Each thigh and shin of a walking robot ends in a fork: two 2 mm aluminium cheeks on opposite faces of a 16 mm square tube. The joint's pivots sit in the cheeks' far ends and must stay in line. M3 bolts alone leave the cheeks free to shift in their clearance holes. Design what locates them.

- Two M3 bolts cross each fork, 33 and 48 mm from the pivot axis.
- The holes in cheeks and tube can be reamed together to any size up to 6 mm.
- The bolts must still clamp the cheeks hard against the tube.
- The drive puts up to 3.2 N m into one cheek, which the two positions share.
- Four forks, so eight pieces a year.

The bolts already pass where location is needed, so the dowel is a tube round each bolt and takes no extra room. It is turned from C45 bar to 4.48 mm, for holes reamed to 4.5, and bored 3.2 mm for the M3 bolt.

The positions are 15 mm apart, so 3.2 N m puts about 213 N on each. The ring's section is 7.7 mm², which gives 28 MPa in shear. The dowel's end lies 0.1 mm below the cheek's face and has a 0.3 mm chamfer, so 1.6 mm of the 2 mm cheek bears on it, at 30 MPa. The tube's 1.5 mm wall takes about 35 MPa, as the load overhangs it. Both are far below yield.

Cheeks and tube measure 20 mm together. The dowel is 19.8 mm long, so the washers under head and nut press on the cheeks and not on the dowel. Tube and sheet can together come 0.2 mm under size, which would use up that margin. So the stack is measured and the dowels are faced 0.2 mm shorter than it; 19.8 mm is their length for a full 20 mm. A 0.3 mm chamfer at each end helps it through four walls in a row.

The 4.5 mm hole leaves an M3 nut, 5.5 mm across flats, a ring only 0.5 mm wide to press on, or 7.9 mm². A bolt drawn up to 2 kN puts about 250 MPa there, and the cheek's 5052 sheet yields near 190 MPa, so the nut would sink in and the clamp slacken. So each bolt has a large M3 washer, 9 mm across and 0.8 mm thick, under its head and another under its nut. It spreads the nut's load to about 6.8 mm across, or 20 mm², which brings the pressure down to about 100 MPa. The common M3 washer is only 0.5 mm thick and could dish into the hole until it stood on the dowel.

The large washer still lies flat: its edge comes to 28.5 mm from the pivot axis, and the cheek's bend ends at 27.5 mm. Two of them bring the bolt's grip to 21.6 mm, so with a 4 mm lock nut a 30 mm bolt is long enough.

The model, in CadQuery:

```python
"""Fork dowel. Through both cheeks and the tube, round a bolt: two of them hold a fork's pivot holes in line."""

import cadquery as cq

SHEET = 2
TUBE = 16
BREAK = 0.3  # lead-in on the dowel's ends
DOWEL_HOLE, DOWEL_PLAY, DOWEL_BORE, DOWEL_L = 4.5, 0.02, 3.2, TUBE + 2 * SHEET - 0.2  # hollow dowels round the fork's bolts; each is faced 0.2 under the stack as measured

dowel = (
    cq.Workplane("XY")
    .circle((DOWEL_HOLE - DOWEL_PLAY) / 2)
    .extrude(DOWEL_L)
    .faces("<Z or >Z")
    .edges()
    .chamfer(BREAK)
    .faces(">Z")
    .workplane()
    .hole(DOWEL_BORE)
)

result = dowel
```
